- Supports the upper ends of the two blade pivots on a drone's folding propeller.
- Datum: the rotor's axis, at the hub's upper face.
- Pivots: 8 mm shoulder screws, 44 mm to each side of the axis, threaded into the hub. Their 13 mm heads will bear on this part.
- Each blade root with its washers fills the space up to 17.9 mm. The washers are 16 mm across.
- A post on the axis also ends at 17.9 mm, with an M4 thread in its top.
- Each blade pulls outward with up to 4.4 kN, 8.6 mm above the hub.
- Rain and grit.
- 960 pieces a year.

A pivot held only by the hub would bend with 4.4 kN × 8.6 mm = 38 N m, about 750 MPa in an 8 mm shank. Holding its upper end as well shares the pull, about 2.2 kN to each side. The two blades pull against each other, so this part is a tie.

It is a flat 8 mm bar with a 22 mm eye round each 8.1 mm pivot hole, wide enough for screw head and washer. The waist is 14 mm. Its weakest section, beside the 4.5 mm centre hole, is (14 − 4.5) × 8 = 76 mm² and sees 29 MPa. Radii of 10 mm lead the waist into the eyes. I mill it from 7075 flat bar; the profile is open to a cutter all round.

The model, in CadQuery:

```python
"""Hub bridge. z = 0 is its underside, 17.9 mm above the hub's upper face."""

import cadquery as cq

BOND = 0.1  # play of a bonded or clamped seat
CLEAR = {3: 3.4, 4: 4.5, 5: 5.5, 6: 6.6}  # ISO 273 medium
PIVOT_R = 44
PIVOT_D = 8
BRIDGE_T, BRIDGE_WAIST, BRIDGE_EYE = 8, 14, 22

PIVOTS = [(0, -PIVOT_R), (0, PIVOT_R)]

eyes = cq.Workplane("XY").pushPoints(PIVOTS).circle(BRIDGE_EYE / 2).extrude(BRIDGE_T)

bridge = (
    cq.Workplane("XY")
    .rect(BRIDGE_WAIST, 2 * PIVOT_R)
    .extrude(BRIDGE_T)
    .union(eyes)
    .edges("|Z")
    .edges(
        cq.selectors.BoxSelector(
            (-BRIDGE_WAIST, 1 - PIVOT_R, -1), (BRIDGE_WAIST, PIVOT_R - 1, BRIDGE_T + 1)
        )
    )
    .fillet(10)
)
bridge = (
    bridge.faces(">Z")
    .workplane(origin=(0, 0, 0))
    .pushPoints(PIVOTS)
    .hole(PIVOT_D + BOND)
    .faces(">Z")
    .workplane(origin=(0, 0, 0))
    .hole(CLEAR[4])
)

result = bridge
```
